Pumps and cabinet racks are craned onto a steel deck and must come off again for repair. This is the foot under them: four under the pump, six under the rack, 200 a year.

All positions are from the foot's centre, along its length.

- Below: a flat steel pad, 190 x 100 mm, with M8 threads at -70 and +70 mm.
- Above, on the rack: a 38.1 mm square post at the centre. Both screws are used.
- Above, on the pump: a 101.6 mm wide steel runner, crossing from -71.6 to +30 mm. Only the screw at +70 can be reached.
- Load: 5.2 kN down. A knock may lift the pump's foot with 1 kN.
- Damp air.

One foot has to serve a thin post and a wide runner, so it is a plain flat plate with a hole near each end. It is 190 × 100 mm, the same as the pad, so the load goes straight down through full contact.

The two 9 mm holes stand at ±70 mm. On the pump the runner lies over most of one of them, and the other lies 40 mm outside the runner's edge, with room for a screw head and a key. If a knock lifts the foot with 1 kN, that 40 mm lever bends a plate 100 mm wide and 12.7 mm thick to 15 MPa.

S235 plate is cut with its holes in one go, welded to post or runner, and painted. Corners have an 8 mm radius. The price of sharing one part is that each pump foot has only one screw.

The part in CadQuery (millimetres):

```python
"""Deck foot."""

import cadquery as cq

THICK = 12.7
CLEAR = {3: 3.4, 4: 4.5, 5: 5.5, 6: 6.6, 8: 9, 10: 11, 12: 13.5, 16: 17.5, 20: 22}

PAD_SCREWS = [(-70, 0), (70, 0)]

# under the pump and the rack, which are screwed to pads on the deck
result = (
    cq.Workplane("XY")
    .box(190, 100, THICK, centered=(True, True, False))
    .edges("|Z")
    .fillet(8)
    .cut(cq.Workplane("XY").pushPoints(PAD_SCREWS).circle(CLEAR[8] / 2).extrude(THICK))
)
```
